We want a replaceable running surface for the shaft seal of a vacuum pump, 200 a year. Two FKM lip seals for a 55 mm shaft run on it at 2,930 rpm, with oil between them. One side is vacuum, the other is room air.

It goes on a ductile iron shaft. The seat is 45.03 mm in diameter and 56 long, and starts at a shoulder of 51 mm diameter. From that shoulder outward, the lips touch at 9 and 43 mm. An O-ring lies in a groove of the seat from 5 to 8 mm; it stands out to 46 mm diameter and has a 2 mm cord on a 42 mm groove floor. It seals the seat and must survive assembly; it stands 200 °C at most.

The seals are pushed on afterwards from the outer end. A worn sleeve must come off with a puller.

Lips wear a soft track, so the sleeve is 42CrMo4, turned from tube and hardened. Bore and track are then ground.

The 45 mm bore is 0.03 mm smaller than its seat. Heating by 130 K opens it by 45 x 11.5e-6 x 130 = 0.07 mm, enough to slide on. Once cold, the hoop stress is about 210,000 x 0.03 / 45 = 140 MPa.

At the inner end the bore opens at 18° over 3 mm to about 47 mm. That is wider than the O-ring, and the edges are rounded to 0.5 mm, so the ring is pressed in and not cut. In the bore its cord is squeezed from 2 to 1.5 mm, or 25%.

Outside, the sleeve is 55 mm and stands 2 mm above the shaft's shoulder, where a puller can grip behind it. The outer end tapers to 51 mm over 4 mm to spread the seal lips. With a length of 56 mm, both lips run about 9 mm from an end or taper.

CAD program (CadQuery, mm):

```python
"""Track sleeve. The hardened track of the lip seals, shrunk on over an O-ring; a puller grips behind it."""

from math import radians, tan
import cadquery as cq

TRACK_D = 55
TRACK_BORE = 45
TRACK_L = 56
TRACK_LEAD = 4
TRACK_MOUTH_L, TRACK_MOUTH_ANGLE, TRACK_MOUTH_R = 3, 18, 0.5  # ISO 3601-2 lead-in with rounded edges
TRACK_MOUTH_D = TRACK_BORE + 2 * TRACK_MOUTH_L * tan(radians(TRACK_MOUTH_ANGLE))
TRACK_INSIDE = [(TRACK_MOUTH_D, 0), (TRACK_BORE, TRACK_MOUTH_L), (TRACK_BORE, TRACK_L)]
TRACK_OUTSIDE = [(TRACK_D - TRACK_LEAD, TRACK_L), (TRACK_D, TRACK_L - TRACK_LEAD), (TRACK_D, 0)]

result = (
    cq.Workplane("XZ")
    .polyline([(d / 2, z) for d, z in TRACK_INSIDE + TRACK_OUTSIDE])
    .close()
    .revolve(360, (0, 0, 0), (0, 1, 0))
    .faces("%CONE")
    .faces("<Z")
    .edges("%CIRCLE")
    .fillet(TRACK_MOUTH_R)
)
```
